This part closes the wet end of a pump's neck, carries motor and shaft seals, and locks the head into the hull. Heights are from the neck's end face, up into the neck.

- Neck: O-ring bore of radius 20.56 up to 2.7, for a 38 by 2 ring; radius 19.2 above. Screws of 2.9 mm at radius 24.1, at 0°, 90°, 180°, 270°. Two sensor heads, 5.8 across, on the same radius at 153° and 207°, need water. The stub of the neck's moulding gate, 5.5 across on that radius at 112°, needs 0.7 of room below the end face.
- Motor: face at 8.8, pilot 13 by 4.3, M3 holes at ±12.5, shaft 3.175.
- Two lip seals and a bush, all 9.525 across, 12.7 long together.
- Hull: ledge of bore radius 27.8, underside at 0.3, entered through gaps at 90°, 210°, 330° that pass 24° and radius 31; a turn of 30°, clockwise from above, to 60°, 180°, 300° then locks the head. A sprung nub at 60° reaches radius 30.1.
- Pump guard: three 3 mm hooks at radius 25.3 and 15°, 135°, 255°, catching at −1.7.

Stall torque 0.14 N m; the hanging hull pulls 11 N. Chlorinated water. 30,000 a year.

Seals and motor must share one axis, so one piece holds both. It is moulded in glass-filled polypropylene, which takes up hardly any water and is stiff. The seal bore is moulded undersize and then bored to 9.45 mm, true to the O-ring spigot. Seals and bush press in by 0.075 mm against a shoulder.

A 3 mm flange covers the neck's end. Three lugs, 24° wide, reach from it to radius 31 and pass under the ledge. Their corners are chamfered to lift the sprung nub, and a vee in each receives it. The hull's 11 N is under 4 N a lug.

The spigot has a radius of 19 and squeezes the 2 mm ring to 1.56 mm. Two standoffs carry the motor at 8.8, with its screws coming up through the flange. Their holes open inside the O-ring, so each screw head needs a bonded M3 sealing washer under it to keep the water out. Four ribs guide its pilot until the bush centres the shaft.

Slots leave the sensor heads open to the water. Three notches with ledges hold the guard's hooks.

The part in FreeCAD (millimetres):

```python
"""Seal carrier. Closes the neck; carries the motor, the shaft's seals and the bayonet's lugs. The neck's end face is at z = 39.7 (FOOT_Z), with z up into the neck. stock: what the moulding leaves for boring"""

import math
import FreeCAD as App
import Part
from FreeCAD import Vector

DRAFT = 1
RIB_DRAFT = 0.6
CLEAR_D = 3.3
BOW = 60
LOCK_Z = 40
LUG_R = 31
LUG_HALF = 12
LUGS = 3
CLICK = 0.9
FOOT_R, FOOT_Z, FLANGE_T = 27.5, LOCK_Z - 0.3, 3
FLANGE_Z = FOOT_Z - FLANGE_T
SPIGOT_R = 19
SPIGOT_TOP = 44
FOOT_SCREW_R = 24.1
FOOT_SCREWS = 4
SPRUE_ANGLE, SPRUE_D, SPRUE_RELIEF = 112, 5.5, 0.7  # the moulding gate on the neck's end face, and its room in the carrier
PROBE_ANGLES = (153, 207)
PROBE_HEAD = (5.8, 1.2)
MOTOR_Z = 48.5
MOTOR_PILOT = (13, 4.3)
MOTOR_HOLES = 25
SEAL_Z = 31
SEAL_BORE = 9.45
HOOK_ANGLES = (15, 135, 255)
HOOK_R = 25.3
HOOK_W = 3
HOOK_Z = FLANGE_Z + 1.3


def polar(r, angle, z=0):
    return Vector(r * math.cos(math.radians(angle)), r * math.sin(math.radians(angle)), z)


def around(shape, r, angles):
    """Copies of a shape on a circle, each with its x pointing outward."""
    places = [App.Placement(polar(r, angle), App.Rotation(Vector(0, 0, 1), angle)) for angle in angles]
    return [shape.transformed(place.toMatrix()) for place in places]


def spaced(count, start=0):
    return [start + 360 / count * k for k in range(count)]


def lean(height, angle=DRAFT):
    return abs(height) * math.tan(math.radians(angle))


def turned(*points):
    """A half section through (radius, height) points, revolved about z."""
    corners = [Vector(r, 0, z) for r, z in points]
    face = Part.Face(Part.makePolygon(corners + corners[:1]))
    return face.revolve(Vector(0, 0, 0), Vector(0, 0, 1), 360)


def post(d, foot, tip, draft=DRAFT):
    """A round boss or core pin between two heights: d across at its tip, wider at its foot."""
    return Part.makeCone(d / 2 + lean(tip - foot, draft), d / 2, abs(tip - foot),
                         Vector(0, 0, foot), Vector(0, 0, tip - foot))


def rib(length, width, foot, tip, draft=RIB_DRAFT):
    """A rib along x between two heights, with these sizes at its tip."""
    grow = 2 * lean(tip - foot, draft)
    ends = sorted([(foot, length + grow, width + grow), (tip, length, width)])
    (z1, l1, w1), (z2, l2, w2) = ends
    # A wedge tapers along y, so it is turned up to z
    wedge = Part.makeWedge(-l1 / 2, z1, -w1 / 2, -w2 / 2, -l2 / 2,
                           l1 / 2, z2, w1 / 2, w2 / 2, l2 / 2)
    return wedge.rotated(Vector(0, 0, 0), Vector(1, 0, 0), 90)


def slot(spacing, width, foot, top):
    """A round-ended slot along x between two heights, with this spacing of its end centres."""
    x, r = spacing / 2, width / 2
    wire = Part.Wire([
        Part.LineSegment(Vector(-x, -r, foot), Vector(x, -r, foot)).toShape(),
        Part.Arc(Vector(x, -r, foot), Vector(x + r, 0, foot), Vector(x, r, foot)).toShape(),
        Part.LineSegment(Vector(x, r, foot), Vector(-x, r, foot)).toShape(),
        Part.Arc(Vector(-x, r, foot), Vector(-x - r, 0, foot), Vector(-x, -r, foot)).toShape(),
    ])
    return Part.Face(wire).extrude(Vector(0, 0, top - foot))


def sector(inner, outer, start, end, z):
    """A piece of a ring between two angles, at the height z."""
    middle = (start + end) / 2
    wire = Part.Wire([
        Part.LineSegment(polar(inner, start, z), polar(outer, start, z)).toShape(),
        Part.Arc(polar(outer, start, z), polar(outer, middle, z), polar(outer, end, z)).toShape(),
        Part.LineSegment(polar(outer, end, z), polar(inner, end, z)).toShape(),
        Part.Arc(polar(inner, end, z), polar(inner, middle, z), polar(inner, start, z)).toShape(),
    ])
    return Part.Face(wire)


def vee(tip, depth, foot, top):
    """A detent's right-angled wedge that points at the axis from the radius tip."""
    wire = Part.makePolygon([Vector(tip, 0, foot), Vector(tip + depth, -depth, foot),
                             Vector(tip + depth, depth, foot), Vector(tip, 0, foot)])
    return Part.Face(wire).extrude(Vector(0, 0, top - foot))


stock = 0

tower_r, tower_z = SEAL_BORE / 2 + 2, SEAL_Z - 1.6
part = Part.makeCylinder(FOOT_R, FLANGE_T, Vector(0, 0, FLANGE_Z))
screw_hole = Part.makeCylinder(CLEAR_D / 2, FLANGE_T, Vector(0, 0, FLANGE_Z))
part = part.cut(around(screw_hole, FOOT_SCREW_R, spaced(FOOT_SCREWS)))
part = part.cut(around(slot(4, PROBE_HEAD[0] + 0.4, FLANGE_Z, FOOT_Z), FOOT_SCREW_R + 2, PROBE_ANGLES))
lugs = [sector(FOOT_R - 0.5, LUG_R, angle - LUG_HALF, angle + LUG_HALF, FLANGE_Z).extrude(Vector(0, 0, FLANGE_T))
        for angle in spaced(LUGS, BOW)]
part = part.fuse(lugs).removeSplitter()
tips = [edge for edge in part.Edges
        if edge.BoundBox.ZLength > FLANGE_T - 0.1
        and math.hypot(edge.CenterOfMass.x, edge.CenterOfMass.y) > LUG_R - 0.1]
part = part.makeChamfer(CLICK + 0.4, tips)
part = part.cut(around(vee(LUG_R - CLICK - 0.3, 1.5, FLANGE_Z, FOOT_Z), 0, spaced(LUGS, BOW)))
# Notches and ledges for the guard's hooks
part = part.cut(around(rib(4.2, HOOK_W + 0.4, FOOT_Z, FLANGE_Z), HOOK_R + 2, HOOK_ANGLES))
part = part.cut(around(rib(6, HOOK_W + 0.6, FOOT_Z, HOOK_Z), HOOK_R + 2, HOOK_ANGLES))
# Relief under the stub of the neck's gate
part = part.cut(around(slot(4, SPRUE_D + 0.8, FOOT_Z - SPRUE_RELIEF, FOOT_Z), FOOT_SCREW_R + 2, [SPRUE_ANGLE]))
# O-ring spigot and seal tower
spigot = turned((SPIGOT_R - 2.1, FOOT_Z), (SPIGOT_R, FOOT_Z), (SPIGOT_R, FOOT_Z + 3),
                (SPIGOT_R - 0.5, SPIGOT_TOP), (SPIGOT_R - 2, SPIGOT_TOP))
part = part.fuse([spigot, post(2 * tower_r, FOOT_Z, SPIGOT_TOP), post(2 * tower_r, FLANGE_Z, tower_z)])
part = part.removeSplitter()
# Standoffs, and four ribs that guide the motor's pilot until the bush centres its shaft
part = part.fuse(around(rib(6, 1.6, FOOT_Z, MOTOR_Z), MOTOR_PILOT[0] / 2 + 3.15, spaced(4)))
part = part.fuse(around(post(6.4, FOOT_Z, MOTOR_Z), MOTOR_HOLES / 2, spaced(2))).removeSplitter()
part = part.cut(around(post(CLEAR_D - 0.1, MOTOR_Z, FLANGE_Z, RIB_DRAFT), MOTOR_HOLES / 2, spaced(2)))
bore = turned((0, tower_z), (3, tower_z), (3, SEAL_Z), (SEAL_BORE / 2 - stock, SEAL_Z),
              (SEAL_BORE / 2 - stock / 2, SPIGOT_TOP - 0.8 - stock), (SEAL_BORE / 2 + 0.4, SPIGOT_TOP), (0, SPIGOT_TOP))
part = part.cut(bore).removeSplitter()

result = part
Part.show(result)
```
